A wheel of a 1/5-scale camera car is driven and carried by this axle, which also forms the outer half of the drive joint. Distances run outboard from the joint's centre.
- Joint: a 14 mm ball turns inside, held by a 3 mm cross pin at 0. A rubber boot for a 20 mm cup grips it between 2.5 and 4.5 mm.
- Bearings: 12 x 24 x 6 mm, from 10 to 16 and 24 to 30; inner rings 15.8 mm outside, with a spacer 8 mm long between them that carries the nut's pull.
- Wheel hexagon: 12 mm bore, from 30 to 62, with a 4 mm cross pin at 40.
- Wheel hub up to 65.5, then an M12 x 1.25 nut 10 mm high.
- Loads: 6 N m of torque; 200 N up at 41.5; 180 N sideways at the road, 85 mm below.
- Grease inside the joint, wet grit outside; keep it light. 600 a year.

Bending governs: at the outer bearing, 180 N x 85 mm plus 200 N x 14.5 mm is 18 N m. A 12 mm shaft with an 8 mm bore has a section modulus of 136 mm³, so it sees about 134 MPa. The hexagon's pin hole is weaker: 70 mm³ remain there for 15.6 N m, or about 220 MPa if the hexagon doesn't help. Quenched and tempered 42CrMo4 yields at 750 MPa or more, which leaves room for kerb strikes. Fatigue leaves little: the bending reverses at every turn of the wheel, and the hole's edge about doubles it to 440 MPa, near the steel's fatigue limit. That will do for the short peaks of hard corners, not for endless running at full load, so round the hole's edges, which the model still leaves sharp, and look there for cracks whenever the wheel bearings are changed. The bore takes out weight that the wheel would otherwise drag up and down.

It is turned from one bar. The cup is 20 mm outside and 14 inside, with 3 mm walls for the pressed cross pin and a groove 0.5 mm deep for the boot's bead. The pin's hole is reamed to 3 K7, 2.990 to 3.000 mm, and drawn at 2.995 mm. A hole of 2.97 mm would be too tight in steel: a 3 m6 pin measures 3.002 to 3.008 mm, and more than 0.03 mm of interference would load the wall with over 1000 MPa and make it yield. K7 still grips the pin, by 0.002 to 0.018 mm; at the tightest that is about 630 MPa, at which only the hole's skin gives. A 15.4 mm shoulder stops the first bearing's inner ring and stays clear of its seal.

From there to the end it is a plain 12 mm, reaching 77 mm so that the nut has full thread. The bore stops short of the cup and leaves a web about 3 mm thick, which keeps the joint's grease in and water out.

CAD program (CadQuery, mm):

```python
"""Stub axle."""

import cadquery as cq

PRESS = 0.005  # the cross pin's hole is drawn this much under size, in the middle of 3 K7, to which it is reamed
WHEEL_BEARING = ("6901", 12, 24, 6, 15.8)
WHEEL_BEARINGS_X = [10, 24]
JOINT_BALL_D = 14
JOINT_CUP_D = 20
JOINT_MOUTH = 5
DRIVE_PIN = 3
HEX_PIN_X = 40
STUB_END = 77
STUB_BORE = 8
STUB_BORE_FLOOR = 12.5  # a web shuts the joint off from the bore
STUB_GROOVE = (2.5, 4.5)
GROOVE_DEPTH = 0.5


def turned(points):
    """A round piece about z, from the corners (radius, z) of its half section."""
    return cq.Workplane("XZ").polyline(points).close().revolve(360, (0, 0, 0), (0, 1, 0))


def drilled(d, depth):
    """A blind hole down from z = 0, with the drill's point."""
    return turned([(0, 0), (d / 2, 0), (d / 2, -depth), (0, -depth - 0.3 * d)])


def cross_hole(d, z):
    """A hole right through, along x."""
    return cq.Workplane("YZ", origin=(0, 0, z)).circle(d / 2).extrude(JOINT_CUP_D, both=True)


def boot_groove(radius, start, end):
    return [(radius, start), (radius - GROOVE_DEPTH, start), (radius - GROOVE_DEPTH, end), (radius, end)]


seat, shoulder, back = WHEEL_BEARING[1] / 2, WHEEL_BEARING[4] / 2 - 0.2, WHEEL_BEARINGS_X[0]
ball, cup = JOINT_BALL_D / 2, JOINT_CUP_D / 2

stub = turned([
    (ball, -JOINT_MOUTH + 2), (ball + 2, -JOINT_MOUTH),
    (cup - 0.3, -JOINT_MOUTH), (cup, -JOINT_MOUTH + 0.3),
    *boot_groove(cup, *STUB_GROOVE),
    (cup, back - 2), (cup - 1, back - 1),
    (shoulder, back - 1), (shoulder, back), (seat, back),
    (seat, STUB_END - 1.2), (seat - 1.2, STUB_END),
    (0, STUB_END), (0, ball), (ball, ball),
])

result = (
    stub
    .cut(drilled(STUB_BORE, STUB_END - STUB_BORE_FLOOR).translate((0, 0, STUB_END)))
    .cut(cross_hole(DRIVE_PIN - PRESS, 0))
    .cut(cross_hole(4, HEX_PIN_X))
)
```
